A boat's starboard drive needs a right-handed propeller, 100 a year, that runs under water in a duct of 82 mm bore at about 5,800 rpm, with up to 1.8 N m and 160 N of thrust, ahead and astern. It is carried by the motor's own turning bell, 42 mm across and 42 long, whose after face is at x 57 from the transom and has two M3 threads on a 12 mm radius and, square to them, two 6 mm openings that must stay free for cooling water. A fixed tail cone ends at x 51 and a fixed hub begins at x 105, both 46 mm across.

The hub slips over the bell, so the motor takes up no length of its own. It is 46 mm across, level with its neighbours, and runs from x 54 to 104, 3 mm clear aft and 1 mm ahead. The 42.3 mm bore leaves a wall of just under 2 mm. The 3 mm end has two 3.4 mm screw holes and two 6 mm holes for the water.

Three blades with an even 75 mm pitch reach 80 mm, 1 mm clear of the duct. Each takes about 56 N of thrust and drag near a 32 mm radius, 9 mm from the hub: some 500 N mm, or about 11 MPa at the root. So the blades thin from about 4.4 mm at the hub to 2.3 at the tip, measured along the shaft. Both edges are alike, since it also runs astern.

PA12 is light and tough enough, and sintering the twisted blades spares a costly mould.

The part in build123d (millimetres):

```python
"""Right propeller. Its axis is z, which runs forward from the transom: x 57 is z = 57 here."""

import math
from build123d import *

UP = (Align.CENTER, Align.CENTER, Align.MIN)
DOWN = (Align.CENTER, Align.CENTER, Align.MAX)
PROP_D, PROP_PITCH, BLADES, BLADE_X, HUB_D = 80, 75, 3, 84, 46
ROTOR_X = 57
ROTOR_D = 42
ROTOR_L = 42
BASE_X = 105
PROP_SCREW_R = 12


def holes(places, d, depth, above=0):
    """Drills down each place's own z, from the given height above it."""
    with Locations(*places), Locations((0, 0, above)):
        Cylinder(d / 2, depth + above, align=DOWN, mode=Mode.SUBTRACT)


def at_height(points, z):
    return [Pos(x, y, z) for x, y in points]


def around(count, radius, start=0):
    return [(radius * math.cos(a), radius * math.sin(a)) for a in (math.radians(start + k * 360 / count) for k in range(count))]


FLIP = Rot(180, 0, 0)
hand = 1

sections = []
for r, half_chord, thick in ((17, 11, 5), (25, 17, 4.2), (33, 20, 3), (41, 16, 2.2)):
    face = lambda way: [Vector(r, v := half_chord * k / 3, BLADE_X + hand * PROP_PITCH * math.atan2(v, r) / math.tau + way * (0.5 + (thick - 1) / 2 * (1 - k * k / 9))) for k in range(-3, 4)]
    front, back = face(1), face(-1)
    sections.append(Wire([Edge.make_spline(front), Edge.make_line(front[-1], back[-1]), Edge.make_spline(back[::-1]), Edge.make_line(back[0], front[0])]))
with BuildPart() as screw:
    with Locations((0, 0, ROTOR_X - 3)):
        Cylinder(HUB_D / 2, BASE_X - ROTOR_X + 2, align=UP)
    with PolarLocations(0, BLADES):
        add(Solid.make_loft(sections))
    Cylinder(PROP_D / 2, 4 * BLADE_X, mode=Mode.INTERSECT)
    holes([Pos(0, 0, ROTOR_X) * FLIP], ROTOR_D + 0.3, ROTOR_L + 10)
    holes(at_height(around(2, PROP_SCREW_R), ROTOR_X), 3.4, 4)
    holes(at_height(around(2, PROP_SCREW_R, 90), ROTOR_X), 6, 4)  # water flows through the motor

result = screw.part
```
